Please design the seal behind the connector panel at the foot of a robot arm. It keeps dust and splashes (IP54) out of the wiring space.

Datum is the panel's centre. The panel is a flat steel plate, 172 wide, 140 high and 4 thick, with 4 mm corners. Behind it is a milled iron face with a window 140 wide and 114 high, with 11 mm corners. Connectors and terminal blocks pass through that window, so it must stay clear. Six M5 screws join panel and face, at 78.5 mm to each side and at heights of -60, 0 and +60. The connectors' position allows for 1 mm between panel and face once the screws are tight.

Nothing may show beyond the panel's edge. The site is an indoor workshop, 5 to 40 °C, with some oil and grease about. The panel comes off for cable changes. We need 300 a year.

The seal must fill a 1 mm gap between two flat faces, resist oil and survive being unscrewed. I use closed-cell nitrile sponge 2 mm thick: squeezed to 1 mm it gives within its own cells and takes about 0.15 MPa. Solid rubber keeps its volume and is stiff in so thin a sheet, and here that fails, as the end of this text shows.

It is a plain frame, cut by a plotter's knife, so 300 a year need no tool. The outside stays 0.5 mm inside the panel's edge, 171 x 139 with 3.5 mm corners. The inside stays 0.5 mm back from the window, 141 x 115 with 11.5 mm corners. Even sponge bulges by a few tenths of a millimetre at its edges, and this leaves room for it. The sponge is then 15 wide at the sides and 12 at top and bottom.

The six holes are 9.5 mm. In each lies a small M5 washer (ISO 7092), 9 across and 1 thick: the washers set the 1 mm gap. A drop of glue holds each washer to the panel's back, so that none falls into the wiring when the panel comes off. At the sides, 2.25 mm of sponge remains outside each hole and 3.25 mm inside it, so the seal runs unbroken past every screw.

A solid nitrile sheet 1.2 mm thick, as wide as the metal allows, is 16 mm at the sides and 13 at top and bottom. Squeezed by 0.2 mm, its 16 mm sides push out about 1.6 mm of rubber at each edge, past the panel and into the window. It also takes at least 1 MPa, or 13 N/mm along the top and the bottom, where 157 mm lie between screws: that load would bow the 4 mm panel by over 1 mm, so the seal stays loose in the middle and splashes get in.

The sponge's 0.15 MPa comes to 1.8 N/mm along the top and the bottom. That bows the panel by 0.5 mm at most and leaves the sponge squeezed by about a quarter even there.

CAD program (FreeCAD, mm):

```python
"""Panel gasket."""

import FreeCAD as App
import Part
from FreeCAD import Vector

GASKET_SHEET = 2  # closed-cell nitrile sponge, as cut
GASKET_BACK = 0.5  # it stays so far back from the panel's edge and the window, as room to bulge
PANEL_W, PANEL_H = 172, 140


def grid(w, h, across=2, along=2):
    steps = lambda size, n: [size * (k / (n - 1) - 0.5) for k in range(n)] if n > 1 else [0]
    return [(u, v) for u in steps(w, across) for v in steps(h, along)]


def oblong(w, h, r):
    u, v = w / 2 - r, h / 2 - r
    centres = [(u, v), (-u, v), (-u, -v), (u, -v)]
    arcs = [Part.makeCircle(r, Vector(x, y, 0), Vector(0, 0, 1), 90 * k, 90 * k + 90) for k, (x, y) in enumerate(centres)]
    edges = []
    for k, arc in enumerate(arcs):
        edges += [Part.makeLine(arcs[k - 1].Vertexes[-1].Point, arc.Vertexes[0].Point), arc]
    return Part.Face(Part.Wire(edges))


def disc(d, u=0, v=0):
    return Part.Face(Part.Wire(Part.makeCircle(d / 2, Vector(u, v, 0))))


SMALL_WASHER_5 = (5.3, 9, 1)  # ISO 7092
PANEL_SCREWS = grid(PANEL_W - 15, PANEL_H - 20, 2, 3)


def holed(shape, spots, washer):
    """An outline with holes for the washers that lie round a set of screws."""
    return shape.cut([disc(washer[1] + 0.5, *spot) for spot in spots])


window_w, window_h, window_r = PANEL_W - 32, PANEL_H - 26, 11
window = oblong(window_w + 2 * GASKET_BACK, window_h + 2 * GASKET_BACK, window_r + GASKET_BACK)
shape = holed(oblong(PANEL_W - 2 * GASKET_BACK, PANEL_H - 2 * GASKET_BACK, 4 - GASKET_BACK), PANEL_SCREWS, SMALL_WASHER_5).cut(window)

result = shape.Faces[0].extrude(Vector(0, 0, GASKET_SHEET))
Part.show(result)
```
